- Carries a cinema camera under a robot's wrist and lets the crew shift it at least 15 mm along the lens to balance it.
- Datum: floor of the clamp's dovetail groove, counting down; x along the lens, clamp from −42 to 60.
- Groove: 54 wide at the floor, 10 deep, 60° flanks, open at both ends. Two screws in its floor press the slide down to lock it.
- The camera's top is at 16. It has three 1/4-20 sockets, 5.5 deep, at x −36, −4 and 28 in the normal position.
- Camera kit: 6 kg, about 130 N in a fast sweep.
- If the lock is left loose, the camera must not slide out.
- Used nightly; 150 a year.

The slide is a dovetail above and a flat plate below, milled from 6061 with a dovetail cutter. Light metal matters at the end of a fast arm. Powder coating protects it, except on the masked flanks.

The flanks have 0.1 of play a side, and the top stops 1 mm short of the groove's floor. The lock screws can then press the slide down onto its flanks. The plate is 60 wide and gives the camera a broad seat.

Three 1/4-20 screws enter from above, their heads sunk 6.8 so they pass under the groove's floor. Half-inch screws over 8.2 of metal stand out 4.5, safe in a 5.5 socket.

The slide is 136 long against the clamp's 102. An M4 thread near each end takes a screw whose head stands proud and meets the clamp's end face. Between these stops the camera travels 16.5 mm.

CAD program (OpenSCAD, mm):

```openscad
// Camera slide. z points down, and the floor of the clamp's groove lies at z = 75; x is the brief's.

$fn = 96;
eps = 0.01;

INCH = 25.4;
CAMERA_CLEARANCE = 6.8;  // 1/4-20 UNC
CAMERA_COUNTERBORE = 11;
STOP_THREAD = 4;
STOP_PITCH = 0.7;
TAP_DRILL = 3.3;
DRILL_POINT = 140;

GROOVE_Z = 75;
CLAMP_BOTTOM = 85;
DOVETAIL_HALF = 27;  // at its widest
DOVETAIL = 60;  // flank angle
CAMERA_Z = 91;
SLIDE_X = [-52, 84];
CAMERA_REACH = 4.5;
CAMERA_GRIP = INCH / 2 - CAMERA_REACH;  // what lies between the screws' heads and the tapped face
CAMERA_TOP_SCREWS = [-36, -4, 28];

SLIDE_PLAY = 0.1;
SLIDE_HALF = 30;
SLIDE_TOP = GROOVE_Z + 1;
SLIDE_STOPS = [SLIDE_X[0] + 4.5, SLIDE_X[1] - 6];  // their heads keep the camera from sliding out
STOP_LENGTH = 8;
STOP_DEPTH = STOP_LENGTH + ceil(1.5 * STOP_PITCH);

function dovetail_half(z) = DOVETAIL_HALF - SLIDE_PLAY - (z - GROOVE_Z) / tan(DOVETAIL);

// The slide's section, in y and z.
module section() {
    shoulder = CLAMP_BOTTOM + 0.1;
    wide = dovetail_half(SLIDE_TOP);
    narrow = dovetail_half(shoulder);
    polygon([
        [wide, SLIDE_TOP], [narrow, shoulder],
        [SLIDE_HALF, shoulder], [SLIDE_HALF, CAMERA_Z],
        [-SLIDE_HALF, CAMERA_Z], [-SLIDE_HALF, shoulder],
        [-narrow, shoulder], [-wide, SLIDE_TOP]
    ]);
}

// Clearance hole, counterbored for the screw's head.
module camera_hole() {
    thickness = CAMERA_Z - SLIDE_TOP;
    translate([0, 0, -eps])
        cylinder(d = CAMERA_COUNTERBORE, h = thickness - CAMERA_GRIP + eps);
    translate([0, 0, -eps])
        cylinder(d = CAMERA_CLEARANCE, h = thickness + 2 * eps);
}

// Tapped hole that ends in the drill's point.
module stop_hole() {
    r = STOP_THREAD / 2;
    drill = TAP_DRILL / 2;
    depth = STOP_DEPTH + ceil(2.5 * STOP_PITCH);
    rotate_extrude()
        polygon([
            [0, -eps], [r, -eps], [r, STOP_DEPTH],
            [drill, STOP_DEPTH], [drill, depth],
            [0, depth + drill / tan(DRILL_POINT / 2)]
        ]);
}

difference() {
    translate([SLIDE_X[0], 0, 0])
        rotate([90, 0, 90])
            linear_extrude(height = SLIDE_X[1] - SLIDE_X[0])
                section();

    for (x = CAMERA_TOP_SCREWS)
        translate([x, 0, SLIDE_TOP])
            camera_hole();

    for (x = SLIDE_STOPS)
        translate([x, 0, SLIDE_TOP])
            stop_hole();
}
```
